On a robot's wheel shafts a gear is clamped against a ball bearing, on its caster's shaft a plain sleeve, and this part sits between them. Measure from the face of the bearing's inner ring towards the gear. The shaft is 25 mm, and the inner ring's face is 33.6 mm across; the seal and outer ring beyond it must not be touched. A circlip that does not turn lies from 0.1 to 2.1 mm, and its lugs leave a free circle of 41.6 mm. The gear's boss is 44 mm across. An M8 screw in the shaft's end clamps the stack with up to 15 kN, and the whole stack turns together. Six are needed a year.

The boss is wider than the circle inside the circlip's lugs, so a gear pushed right up to the bearing would grind on them. A 4 mm sleeve holds the boss 1.9 mm away from the clip.

The outside is 32 mm. That rests on the inner ring alone and passes the lugs with 4.8 mm to spare all round. The bore is 25.1 mm and slides over the shaft, as the sleeve only has to pass on the clamping force.

That force, 15 kN on the 309 mm² ring, is 48 MPa, which C45 takes without setting. It is turned and parted off from bar. The two end faces are left full, without chamfers, as they are the whole of its work.

The part in CadQuery (millimetres):

```python
"""Gear spacer."""

import cadquery as cq

SHAFT_D = 25
COLLAR_D = 32
GEAR_SPACER_L = 4

result = (
    cq.Workplane("XY")
    .circle(COLLAR_D / 2)
    .circle((SHAFT_D + 0.1) / 2)
    .extrude(GEAR_SPACER_L)
)
```
